- Two of these close round a drone's leg tube and its skid, one from each side, and join them.
- Datum: where the two tube axes cross; x across the joint, y along the skid, z up the leg.
- Leg tube: 25 mm, its end at z = 15. It has 4.2 mm holes in both walls, along x, at z = 25.
- Skid tube: 16 mm, passing right through, with a 3.1 mm hole along x at its middle.
- The skid must stay square to the leg, and neither turn nor slide.
- Landing load on each joint: 147 N up and 44 N sideways.
- Wet grass, stones and knocks.
- 4,000 pieces a year; one shape should serve both sides.

One shape for both sides means that everything must match itself after half a turn about the leg. The five screw places are therefore symmetrical along the skid: two at y = ±17.5 beside the leg, two at ±19 lower down, and one in the middle.

The middle screw passes through the skid's own hole, and stops it from turning and sliding. A 4 mm peg, 1.5 mm high, enters the leg tube's hole and keeps the skid square.

Glass-filled nylon takes knocks and wet, and 4,000 a year pay for one mould. It parts at the joint face, which stops 0.3 mm short of the tubes' axis, so that two halves leave 0.6 mm to clamp.

The leg is held over 25 mm, up to z = 40, in a 2.5 mm wall with a thicker collar at the mouth, where the tube levers. A 1.5 mm ledge stops the tube's end. Along the skid the piece is 56 mm long. A 2.5 mm web ties the bosses together, and the screw holes taper for release.

CAD program (FreeCAD, mm):

```python
"""Tee half. x across the joint, y along the skid, z up the leg."""

import math

import FreeCAD as App
import Part
from FreeCAD import Vector

CLEAR_M3 = 3.4
TUBE_D = 25
SKID_D = 16
TEE_SEAT, TEE_H, TEE_COLLAR_H, TEE_L, TEE_WALL, TEE_COLLAR = 15, 40, 10, 56, 2.5, 1
TEE_HIGH, TEE_LOW = 12.5, 10
TEE_BOSSES = [(-17.5, 33, TEE_HIGH), (17.5, 33, TEE_HIGH), (-19, 14.5, TEE_LOW), (19, 14.5, TEE_LOW), (0, 0, TEE_LOW)]  # along the skid, along the leg, height
TEE_BOSS_D, TEE_WEB = 7.5, 2.5
LEG_KEY = 10  # from each end of the leg's tube to the cross hole that squares the skid
CLAMP_GAP = 0.3  # each half of a split clamp stops short of the tube's axis
KEY_D = 4
KEY_H = 1.5
TUBE_LIP = 1.5  # the ledge that a tube stops on
X, Y, Z = Vector(1, 0, 0), Vector(0, 1, 0), Vector(0, 0, 1)


def outline(points, x=0):
    """A closed wire through (y, z) points, at x."""
    return Part.makePolygon([Vector(x, y, z) for y, z in points + points[:1]])


def turned(points, axis):
    """The (y, z) profile turned around an axis through the origin."""
    return Part.Face(outline(points)).revolve(Vector(0, 0, 0), axis, 360)


def tee_room():
    """The seats for 25 and 16 tube, and the hollow between them."""
    leg, ledge = TUBE_D / 2, TUBE_D / 2 - TUBE_LIP
    room = turned([(0, 0), (SKID_D / 2 - TUBE_LIP, 0), (ledge, TEE_SEAT - 3), (ledge, TEE_SEAT - 0.2), (leg, TEE_SEAT), (leg, 2 * TEE_H), (0, 2 * TEE_H)], Z)
    return room.fuse(Part.makeCylinder(SKID_D / 2, 2 * TEE_L, Vector(0, -TEE_L, 0), Y)).removeSplitter()


leg, skid, end = TUBE_D / 2 + TEE_WALL, TEE_LOW - 0.2, TEE_L / 2
(y1, z1, _), (y2, z2, _) = TEE_BOSSES[1], TEE_BOSSES[3]

tee = turned([(0, 0), (skid - 1.5, 0), (leg, TEE_SEAT - 2), (leg, TEE_H - TEE_COLLAR_H - 2), (leg + TEE_COLLAR, TEE_H - TEE_COLLAR_H), (leg + TEE_COLLAR, TEE_H - 0.5), (0, TEE_H)], Z)
tee = tee.fuse(turned([(-end, 0), (0.4 - end, skid), (end - 0.4, skid), (end, 0)], Y))
tee = tee.common(Part.makeBox(2 * leg, 2 * TEE_L, 2 * TEE_L, Vector(CLAMP_GAP, -TEE_L, -TEE_L))).removeSplitter()

web = outline([(-y2 - 2, 0), (y2 + 2, 0), (y2 + 2, z2), (y1 + 2, z1), (-y1 - 2, z1), (-y2 - 2, z2)], CLAMP_GAP)
web_top = web.makeOffset2D(-TEE_WEB * math.tan(math.radians(2)), 2)
web_top.translate(Vector(TEE_WEB, 0, 0))
tee = tee.fuse(Part.makeLoft([web, web_top], True, True)).removeSplitter()

for y, z, high in TEE_BOSSES:
    h = high - CLAMP_GAP
    boss = Part.makeCone(TEE_BOSS_D / 2, TEE_BOSS_D / 2 - h * math.tan(math.radians(1)), h, Vector(CLAMP_GAP, y, z), X)
    tee = tee.fuse(boss).removeSplitter()

tee = tee.cut(tee_room())
tee = tee.fuse(Part.makeCylinder(KEY_D / 2, KEY_H + 1, Vector(TUBE_D / 2 - KEY_H, 0, TEE_SEAT + LEG_KEY), X))
for y, z, _ in TEE_BOSSES:
    tee = tee.cut(Part.makeCone(CLEAR_M3 / 2 - 0.1, CLEAR_M3 / 2 + 0.15, TEE_HIGH, Vector(0, y, z), X))

result = tee.removeSplitter()
Part.show(result)
```
